An auger sweeps sludge along the floor of flooded oil tanks toward its middle. It needs a hood that keeps the sludge in its reach and hands it to a suction box behind.

From the auger's axis, y rearward and z up:
- flights 150 mm across; floor at z −85;
- end plates close the hood at x ±368;
- a deck lies on it at z 115, from y −17 to 28; outside x ±178 the deck then falls rearward at 40°;
- the suction box's side walls have inner faces at x ±141, and its rear is at y 220;
- a scoop, joined at the hood's lower rear edge, fills the middle.

The hood carries the end plates, with the auger, from the deck. It must come off the deck for repair. It scrapes steel walls and must not spark. 30 a year.

Brass doesn't spark on steel, and C260 folds and welds, so the hood is one laser-cut sheet, 5 mm thick and 736 mm long, with four folds.

Its profile closes in on the flights toward the floor. The gap is 35 mm under the flat top, 21 mm at the upright rear and 5 mm at the sill's lower edge, where sludge would otherwise slip back. The top and the 40° slope lie against the deck. A short lip slopes down at the front.

In the middle, a window 276 mm wide runs from the slope down through the sill. It is 3 mm narrower than the suction box on each side, so the box's walls land on metal.

Six 9 mm holes in a row along the top and one at each end of the slope take M8 bolts, and three 6.6 mm holes take M6 screws, so the hood unbolts. Outer folds are made first. The M6 holes end only 2 mm short of the bend between top and slope, which would pull them oval, so they are left out of the laser's cut and drilled after folding.

CAD program (FreeCAD, mm):

```python
"""Hood."""

import math
import FreeCAD as App
import Part
from FreeCAD import Vector


def sin(a):
    return math.sin(math.radians(a))


def cos(a):
    return math.cos(math.radians(a))


def step(point, length, angle):
    return (point[0] + length * cos(angle), point[1] + length * sin(angle))


CLEAR = {3: 3.4, 5: 5.5, 6: 6.6, 8: 9, 10: 11, 12: 13.5, 16: 16.4}
SPAN = 736
BRASS = 5
HOOD_TOP, HOOD_FLAT, HOOD_SLOPE, SILL_SLOPE, LIP_SLOPE = 115, (-30, 28), 40, 48, 14
RIDGE = (HOOD_FLAT[1], HOOD_TOP)
KNEE = step(RIDGE, 95, -HOOD_SLOPE)
HEEL = step(KNEE, 68, -90)
HOOD_LINE = [step((HOOD_FLAT[0], HOOD_TOP), 38, 180 + LIP_SLOPE), (HOOD_FLAT[0], HOOD_TOP), RIDGE, KNEE, HEEL, step(HEEL, 46, 180 + SILL_SLOPE)]
WINDOW_W = 276
WINDOW_FROM = 30
DECK_BOLTS = [(k * 116 - 290, -2) for k in range(6)]
DECK_SCREWS = [(k * 113 - 149, 19) for k in range(3)]
WING_BOLT = (290, 50)  # across, and down the slope


def outline(points, x):
    """A polygon of (y, z) points in the plane at x; a third number rounds that corner."""
    corners = [Vector(x, p[0], p[1]) for p in points]
    rounds = []
    for i, p in enumerate(points):
        corner = corners[i]
        if len(p) > 2:
            r = p[2]
            back = (corners[i - 1] - corner).normalize()
            ahead = (corners[(i + 1) % len(corners)] - corner).normalize()
            half = back.getAngle(ahead) / 2
            start = corner + back * (r / math.tan(half))
            middle = corner + (back + ahead).normalize() * (r / math.sin(half) - r)
            end = corner + ahead * (r / math.tan(half))
            rounds.append((start, middle, end))
        else:
            rounds.append((corner,))
    edges = []
    for this, following in zip(rounds, rounds[1:] + rounds[:1]):
        if len(this) > 1:
            edges.append(Part.Arc(*this).toShape())
        edges.append(Part.LineSegment(this[-1], following[0]).toShape())
    return Part.Face(Part.Wire(edges))


def strip(line, t, r):
    """Section of folded sheet: one face follows the line, and the metal lies to its right."""
    ways = [(Vector(0, *b) - Vector(0, *a)).normalize() for a, b in zip(line, line[1:])]
    near, far = [], []
    for p, a, b in zip(line, ways[:1] + ways, ways + ways[-1:]):
        q = Vector(0, *p) + Vector(0, a.z + b.z, -a.y - b.y) * (t / (1 + a.dot(b)))
        radii = [] if a is b else [r + t, r] if a.cross(b).x < 0 else [r, r + t]
        near.append((*p, *radii[:1]))
        far.append((q.y, q.z, *radii[1:]))
    return near + far[::-1]


def on_slope(x, down):
    """A place on the hood's rear slope."""
    return Vector(x, *step(RIDGE, down, -HOOD_SLOPE))


upper, lower = step(RIDGE, WINDOW_FROM, -HOOD_SLOPE), step(HOOD_LINE[-1], 5, 180 + SILL_SLOPE)
window = [step(upper, 10, 90 - HOOD_SLOPE), step(upper, -10, 90 - HOOD_SLOPE), step(lower, 10, 90 + SILL_SLOPE), step(lower, -10, 90 + SILL_SLOPE), (KNEE[0] + 20, HEEL[1]), (KNEE[0] + 20, KNEE[1])]

hood = outline(strip(HOOD_LINE, BRASS, BRASS), -SPAN / 2).extrude(Vector(SPAN, 0, 0))
hood = hood.cut(outline(window, -WINDOW_W / 2).extrude(Vector(WINDOW_W, 0, 0)))

down = Vector(0, 0, -1)
into_slope = Vector(0, -sin(HOOD_SLOPE), -cos(HOOD_SLOPE))
holes = [Part.makeCylinder(CLEAR[8] / 2, 2 * BRASS, Vector(x, y, HOOD_TOP), down) for x, y in DECK_BOLTS]
holes += [Part.makeCylinder(CLEAR[8] / 2, 2 * BRASS, on_slope(s * WING_BOLT[0], WING_BOLT[1]), into_slope) for s in (-1, 1)]
holes += [Part.makeCylinder(CLEAR[6] / 2, 2 * BRASS, Vector(x, y, HOOD_TOP), down) for x, y in DECK_SCREWS]
hood = hood.cut(holes)

result = hood
Part.show(result)
```
